The drone's camera gimbal, about 0.3 kg, must float on soft dampers, and this plate is the fixed side that they stand on. Take the gimbal's pan axis as datum, y aft.

The plate hangs from four posts above it, fixed with M3 screws at (±11, -23) and (±29, 56). On it stand four silicone dampers at (±27, -10) and (±27, 28), with 6 mm necks grooved for 1.5 mm sheet. They carry a second plate 7.5 mm higher. The pan motor hangs from that second plate, 28 mm across, and passes down through this one; it must be free to sway by 2 mm. An M3 screw at (0, -26) holds a stop for the pan arm underneath.

Normal load is 3 N. A hard landing may reach 240 N for an instant. Build rate is 150 a year.

The dampers' grooves settle the thickness: 1.5 mm sheet, laser-cut from 6061-T6, with 6 mm holes that the necks snap into.

Since the gimbal's plate rests on top of the dampers, its weight presses them instead of pulling them out. If one tears, the gimbal drops onto this plate and stays with the craft.

The pan motor passes through a 33 mm hole, which leaves 2.5 mm all round for sway. Behind it is a 38 by 36 mm window. The outline, about 98 by 78 mm, keeps 9 mm of metal outside the rear damper holes and 5.7 mm outside the front ones, and narrows at both ends round the posts.

The posts stand 21 and 28 mm from the nearest dampers, so normal load bends the sheet very little. The 240 N case isn't proved. A hard landing may leave the plate bent, and it is a cheap one to replace.

CAD program (CadQuery, mm):

```python
"""Mount plate. The origin lies 23 mm aft of the pan axis, which is at y = BALL_Y; y runs aft and z up."""

import cadquery as cq

M3_CLEAR = 3.4
SHEET = 1.5


def both_sides(*points):
    """Points on the +x side and their images."""
    return [(side * x, y) for x, y in points for side in (1, -1)]


DAMPER_NECK = 6
BALL_Y = -23
MOUNT_HALF = [(0, -57, 20), (23, -52, 8), (39, -32, 8), (39, 32, 8), (31, 42, 6)]
SUPPORTS, GIMBAL_DAMPERS, DRIVER_Y = both_sides((11, -46), (29, 33)), both_sides((27, -33), (27, 5)), 13
DRIVE_D = 28
PAN_STOP = (0, BALL_Y - 26)


def rounded(corners):
    """The face inside anticlockwise corners (x, y, radius)."""
    points = [(x, y) for x, y, _ in corners]
    outline = cq.Sketch().polygon(points + points[:1])
    for x, y, radius in corners:
        outline.reset().vertices(cq.selectors.NearestToPointSelector((x, y, 0))).fillet(radius)
    return outline.reset()


def symmetric(half):
    """Corners of the +x side, from -y to +y, and their images."""
    return half + [(-x, y, r) for x, y, r in reversed(half) if x]


driver_window = (
    cq.Workplane("XY", origin=(0, DRIVER_Y + 2, 0))
    .rect(38, 36)
    .extrude(SHEET)
    .edges("|Z")
    .fillet(5)
)

plate = (
    cq.Workplane("XY")
    .placeSketch(rounded(symmetric(MOUNT_HALF)))
    .extrude(SHEET)
    .pushPoints(SUPPORTS + [PAN_STOP])
    .circle(M3_CLEAR / 2)
    .cutThruAll()
    .pushPoints(GIMBAL_DAMPERS)
    .circle(DAMPER_NECK / 2)
    .cutThruAll()
    .pushPoints([(0, BALL_Y)])
    .circle(DRIVE_D / 2 + 2.5)
    .cutThruAll()
    .cut(driver_window)
)

result = plate
```
